One pull must open a spray gun's air valve and then, a little later, draw back its paint needle. Positions are from the pivot, a 4 mm pin through a body 20 mm wide with a 0.8 mm washer on each side. The 3 mm needle runs level, 28 mm below; on it, a 6 mm nose ends 11.3 mm ahead of the pivot and the collar to be pulled, 5.8 mm across its face, starts 8 mm ahead, so the trigger passes between them. The air valve's domed stem ends 4.3 mm ahead and 53.8 mm below, sloping 10° down towards the front. The needle should start 1 mm after the air. Fingers pull about 77 mm below the pivot, at worst with 100 N. The surface meets thinners and sweat; 30,000 a year.

A channel of 1.5 mm sheet is stiff, light and cheap to press at this volume. The steel is DC01, which forms easily. It is then case-hardened, because the stem and collar rub on it, and plated.

The channel forks round the body, 22.1 mm inside, which leaves 0.25 mm beside each washer. Towards the fingers it narrows to 16 mm and rounds off. The eyes are 4.2 mm.

The web's rear face stands 9 mm ahead of the pivot at the needle, 1 mm short of the collar. A 4 mm notch lets the needle through, yet the collar's wider face bears on the web just below it. Lower down, a shallow dimple pressed from the front gives the valve's stem a raised, rounded pad.

Above the web the two arms are weakest, about 10.7 mm deep. The pivot's 148 N, 21.5 mm higher, bends them with some 55 MPa. The web's own bending under the collar needs a test.

The model, in FreeCAD:

```python
"""Trigger. The origin is the nozzle's tip, on the needle's line; x runs back along the needle and z up, with the pivot at x = 73.5, z = 28."""

import FreeCAD as App
import Part
from FreeCAD import Vector
from math import cos, pi, radians, sin, tan


def port(x, z, angle):
    """The seat of a fitting in the gun's middle plane; its own z points out of the body."""
    normal = Vector(cos(radians(angle)), 0, sin(radians(angle)))
    return App.Placement(Vector(x, 0, z), App.Rotation(Vector(0, 1, 0), Vector(), normal, "ZXY"))


VALVE_LEAN = 10
VALVE = port(93.5, -21.5, 180 + VALVE_LEAN)
PIVOT_X = 73.5
PIVOT_Z = 28
EYE_HOLE = 4.2
HALF = 10
SHEET, WEB_X, WASHER_T, EYE_R, WEB_TOP, SHOULDER, NOTCH_W = 1.5, 63, 0.8, 6.5, 4.5, 2, 4
SIDE_PLAY = 0.25
FORK = HALF + WASHER_T + SIDE_PLAY + SHEET
WEB = [(WEB_X, 40, 0), (WEB_X, -11, 50), (76.3, -63, 12), (69.7, -68.9, 0)]
TAPER_TOP, TAPER_END, BLADE_HALF, FORK_R, BLADE_R = 1, -32, 8, 3.5, 7.3
NOSE, DIMPLE_AT, DIMPLE_R, DIMPLE_L, DIMPLE_DEPTH = 5.5, 26.8, 5, 9, 0.6
FLANGE = [(PIVOT_X + EYE_R, PIVOT_Z), (77.7, 6), (76, -9), (78.3, -25), (82.5, -48), (83.2, -61), (80.2, -69.8), (73.4, -73.2), (64, -72.7)]


def rounded(corners):
    """The edges of a line from the first corner to the last; the corners between have a radius each."""
    edges = []
    last = Vector(corners[0][0], 0, corners[0][1])
    for before, (x, z, radius), after in zip(corners, corners[1:], corners[2:]):
        corner = Vector(x, 0, z)
        back = (Vector(before[0], 0, before[1]) - corner).normalize()
        ahead = (Vector(after[0], 0, after[1]) - corner).normalize()
        half_angle = back.getAngle(ahead) / 2
        reach = radius / tan(half_angle)
        start, end = corner + back * reach, corner + ahead * reach
        middle = corner + (back + ahead).normalize() * (radius / sin(half_angle) - radius)
        edges += [Part.makeLine(last, start), Part.Arc(start, middle, end).toShape()]
        last = end
    edges.append(Part.makeLine(last, Vector(corners[-1][0], 0, corners[-1][1])))
    return edges


def along(edges, part):
    """The point and the direction at a fraction of the length of a line of straight edges and arcs."""
    length = part * sum(edge.Length for edge in edges)
    for edge in edges:
        if length <= edge.Length + 1e-9:
            break
        length -= edge.Length
    first, last = edge.ParameterRange
    at = first + (last - first) * min(length / edge.Length, 1)
    return edge.valueAt(at), edge.tangentAt(at)


def trigger_loft(inset, depth=22):
    """The trigger's channel as a solid, inset from its front: wide and square at the fork, narrow and round at the fingers."""
    spine = rounded(WEB)
    across = Vector(0, -1, 0)
    sections = []
    for part, curl in [*((k / 34, 0) for k in range(35)), (1, 20), (1, 40), (1, 60)]:  # the tip curls over like a spoon
        at, way = along(spine, part)
        at = at + way * ((NOSE - inset) * sin(radians(curl)))
        sunk = BLADE_R - (BLADE_R - inset) * cos(radians(curl))
        t = min(max((at.z - TAPER_TOP) / (TAPER_END - TAPER_TOP), 0), 1)
        t = t * t * (3 - 2 * t)
        lean = min(max((TAPER_END - at.z) / 25, 0), 1)  # level sections where the width tapers, square ones round the tip
        half = FORK + t * (BLADE_HALF - FORK) - sunk
        r = FORK_R + t * (BLADE_R - FORK_R) - sunk
        normal = (way * lean + Vector(0, 0, lean - 1)).normalize()
        out = normal.cross(across)
        c = r * (1 - cos(radians(45)))
        outline = [(-half, -depth), (-half, -r), (c - half, -c), (r - half, 0), (half - r, 0), (half - c, -c), (half, -r), (half, -depth)]
        p = [at + across * u + out * (v - sunk) for u, v in outline]
        channel = Part.Wire([
            Part.makeLine(p[0], p[1]),
            Part.Arc(p[1], p[2], p[3]).toShape(),
            Part.makeLine(p[3], p[4]),
            Part.Arc(p[4], p[5], p[6]).toShape(),
            Part.makeLine(p[6], p[7]),
            Part.makeLine(p[7], p[0]),
        ])
        sections.append(channel)
    way = along(spine, 0.61)[1]
    out = Vector(way.z, 0, -way.x)
    centre = VALVE.multVec(Vector(0, 0, DIMPLE_AT)) + out * (DIMPLE_R - DIMPLE_DEPTH)
    tip = centre + way * (DIMPLE_L + inset)
    tail = centre - way * (DIMPLE_L + inset)
    ellipse = Part.Ellipse(tip, centre + out * (DIMPLE_R + inset), centre)
    profile = Part.Wire([Part.ArcOfEllipse(ellipse, 0, pi).toShape(), Part.makeLine(tail, tip)])
    dimple = Part.Face(profile).revolve(centre, way, 360)  # the dimple that the poppet's stem bears on
    return Part.makeLoft(sections, True, False, False, 8).cut(dimple)


def make_trigger():
    front = PIVOT_X - EYE_R
    shoulders = [FLANGE[-1], (WEB_X - 8, WEB_TOP, SHOULDER), (front, WEB_TOP, SHOULDER), (front, PIVOT_Z)]
    flange = Part.BSplineCurve()
    flange.interpolate([Vector(x, 0, z) for x, z in FLANGE])
    eye = Part.Arc(Vector(front, 0, PIVOT_Z), Vector(PIVOT_X, 0, PIVOT_Z + EYE_R), Vector(PIVOT_X + EYE_R, 0, PIVOT_Z))
    outline = Part.Wire([flange.toShape(), *rounded(shoulders), eye.toShape()])
    outline.translate(Vector(0, -20, 0))
    side_view = Part.Face(outline).extrude(Vector(0, 40, 0))
    side_view = side_view.cut(Part.makeCylinder(EYE_HOLE / 2, 40, Vector(PIVOT_X, -20, PIVOT_Z), Vector(0, 1, 0)))

    # notch for the needle
    notch = Part.makeBox(PIVOT_X, NOTCH_W, 2 * WEB_TOP, Vector(0, -NOTCH_W / 2, 0))
    notch = notch.fuse(Part.makeCylinder(NOTCH_W / 2, PIVOT_X, Vector(0, 0, 0), Vector(1, 0, 0)))
    return trigger_loft(0).cut(trigger_loft(SHEET)).common(side_view).cut(notch)


result = make_trigger()
Part.show(result)
```
